- Upper or lower flange of the unbroken long side of a hexagonal frame. The frame carries a deck hung from the middle of each long side.
- Datum: the middle of the beam. Its centre line meets those of the two neighbouring beams 1345.2 mm away on each side, at inside corners of 120°. Their flanges are 175 mm wide.
- In the lower flange, post bolts M16 pass at ±45 mm along and ±50 mm across.
- In the upper one, lifting eyes and payload feet use M16 at ±700 and ±980 mm along, ±50 mm across.
- Pull or push in the flange: 28 kN at the middle.
- Indoor use, painted frame. 12 a year.

Upper and lower flange differ only in which holes they use. I give both the full set of twelve, so a single piece and a single drilling pattern serve.

The flat is 175 mm wide, like its neighbours. Each end is sawn 30° off square, which halves the 120° corner and lets the flanges meet edge to edge in one straight weld. On the centre line it is 2690 mm long.

At 8 mm thick, the weakest section lies through a pair of holes: (175 − 2 × 17.5) × 8 = 1120 mm². The 28 kN gives 25 MPa there, so mild steel S235 has a wide margin.

Flat bar needs only two saw cuts. The 17.5 mm holes are drilled after the frame is welded, because shrinkage over 2.7 m would shift holes made earlier.

The model, in build123d:

```python
"""Long flange."""

import math
from build123d import *

def sin(a):
    return math.sin(math.radians(a))


def cos(a):
    return math.cos(math.radians(a))


def tan(a):
    return math.tan(math.radians(a))


CLEAR = {4: 4.5, 5: 5.5, 6: 6.6, 10: 11, 12: 13.5, 16: 17.5, 20: 22}  # ISO 273 clearance holes
BEAM_H, BEAM_W, BEAM_T, WEB_T, LIGHT_W = 175, 175, 8, 6, 100  # H sections welded from flats
WEB_H = BEAM_H - 2 * BEAM_T
FRAME_TOP, DECK_TOP = 2100, 1140
LONG_R, NOSE_R, CROSS_R = 1350, 1840, 720  # centre lines of the beams
TIE_R = 1590
SPLICE_AT, SPLICE_GAP = 330, 4  # one nose comes off for the road
STRAP_HOLES = (-110, -35, 35, 110)
GAUGE = 50
FISH_HOLES = (-80, -30, 30, 80)
FISH_ROW = 30
POST_BOLT = 45
CAP_T = 15
DOUBLER = (80, 15)  # over each post, on both sides of the web, it takes the bolts' pull off the thin flange
PAYLOAD_HOLES, NOSE_HOLES = (700, 980), (-250, 250)  # for M16: lifting eyes, then a cabin's feet, which stand 25 high to clear the splices
POST_L = FRAME_TOP - BEAM_H - CAP_T - DECK_TOP
DECK_R = 700
DECK_W = 125
JOIST_HOLES = (-300, 300)
JOIST_GAUGE = 28
RIB_AT = (BEAM_H - BEAM_T) / 2  # a rib under each flange of a post
JOIST_R = -100


def outline(points, plane=Plane.XY):
    area = sum(a[0] * b[1] - a[1] * b[0] for a, b in zip(points, [*points[1:], points[0]]))
    with BuildSketch(plane) as sketch:
        Polygon(*(points if area > 0 else points[::-1]), align=None)
    return sketch.sketch


def at(points, z=0, flip=False):
    return [Location((x, y, z), (180 * flip, 0, 0)) for x, y in points]


def about(size):
    return -size / 2, size / 2


def reach(r, other):
    """Half the length of a beam that lies r from the centre, between two that lie other from it at 60 degrees."""
    return (other - r * cos(60)) / sin(60)


def rows(stations, gauge):
    return [(x, y) for x in stations for y in (-gauge, gauge)]


def flat(start, end, width, height, mitres=(0, 0), holes=()):
    """A sawn flat along x, +y toward the machine's middle. Its holes go through the thin way."""
    return dict(start=start, end=end, width=width, height=height, mitres=mitres, holes=holes)


LONG_HALF, NOSE_HALF = reach(LONG_R, NOSE_R), reach(NOSE_R, LONG_R)
INNER_EDGE, INNER_WEB = LONG_R - BEAM_W / 2, LONG_R - WEB_T / 2
LONG_HOLES = rows([s * x for s in (-1, 1) for x in (POST_BOLT, *PAYLOAD_HOLES)], GAUGE)
SPLICED_FLANGE = LONG_HOLES + rows([x - SPLICE_AT for x in STRAP_HOLES], GAUGE)
SPLICED_WEB = rows([x - SPLICE_AT for x in FISH_HOLES], FISH_ROW)
CUT_START, STUB_END = -SPLICE_AT + SPLICE_GAP / 2, -SPLICE_AT - SPLICE_GAP / 2
DOUBLER_AT = (WEB_T + DOUBLER[0]) / 2
RIB_ROOT = (DECK_R + WEB_T / 2 - RIB_AT * sin(60)) / cos(60)
FLATS = {
    "Long flange": flat(*about(2 * LONG_HALF), BEAM_W, BEAM_T, (30, -30), LONG_HOLES),
    "Long web": flat(*about(2 * LONG_HALF), WEB_T, WEB_H, (30, -30)),
    "Spliced flange": flat(CUT_START, LONG_HALF, BEAM_W, BEAM_T, (0, -30), [h for h in SPLICED_FLANGE if h[0] > CUT_START]),
    "Spliced web": flat(CUT_START, LONG_HALF, WEB_T, WEB_H, (0, -30), [h for h in SPLICED_WEB if h[0] > CUT_START]),
    "Stub flange": flat(-LONG_HALF, STUB_END, BEAM_W, BEAM_T, (30, 0), [h for h in SPLICED_FLANGE if h[0] < STUB_END]),
    "Stub web": flat(-LONG_HALF, STUB_END, WEB_T, WEB_H, (30, 0), [h for h in SPLICED_WEB if h[0] < STUB_END]),
    "Nose flange": flat(*about(2 * NOSE_HALF), BEAM_W, BEAM_T, (30, -30), rows(NOSE_HOLES, GAUGE)),
    "Nose web": flat(*about(2 * NOSE_HALF), WEB_T, WEB_H, (30, -30)),
    "Cross flange": flat(*about(2 * reach(CROSS_R, INNER_EDGE)), LIGHT_W, BEAM_T, (-30, 30)),
    "Cross web": flat(*about(2 * reach(CROSS_R, INNER_WEB)), WEB_T, WEB_H, (-30, 30)),
    "Tie flange": flat(*about(2 * reach(TIE_R, INNER_EDGE)), LIGHT_W, BEAM_T, (-30, 30)),
    "Tie web": flat(*about(2 * reach(TIE_R, INNER_WEB)), WEB_T, WEB_H, (-30, 30)),
    "Post flange": flat(0, POST_L, BEAM_W, BEAM_T),
    "Post web": flat(0, POST_L, WEB_T, WEB_H),
    "Deck web": flat(*about(2 * DECK_R * tan(60)), WEB_T, WEB_H, (60, -60)),
    "Joist flange": flat(*about(2 * reach(-JOIST_R, DECK_R - DECK_W / 2)), LIGHT_W, BEAM_T, (-30, 30), rows(JOIST_HOLES, JOIST_GAUGE)),
    "Joist web": flat(*about(2 * reach(-JOIST_R, DECK_R - WEB_T / 2)), WEB_T, WEB_H, (-30, 30)),
    "Flange doubler": flat(*about(2 * reach(LONG_R - DOUBLER_AT, CROSS_R - WEB_T / 2)), *DOUBLER, (-30, 30), [(x, GAUGE - DOUBLER_AT) for x in about(2 * POST_BOLT)]),
    "Deck rib": flat(RIB_ROOT, LONG_R + BEAM_W / 2, BEAM_T, WEB_H, (-60, 0)),
}


def mitred_flat(start, end, width, height, mitres, holes):
    corners = [(x + y * tan(m), y) for x, m, ys in ((start, mitres[0], about(width)[::-1]), (end, mitres[1], about(width))) for y in ys]
    with BuildPart() as bar:
        extrude(outline(corners), height / 2, both=True)
        if holes:
            with Locations(*(at(holes) if width > height else [Location((x, 0, z), (90, 0, 0)) for x, z in holes])):
                Hole(CLEAR[16] / 2)
    return bar.part


result = mitred_flat(**FLATS['Long flange'])
```
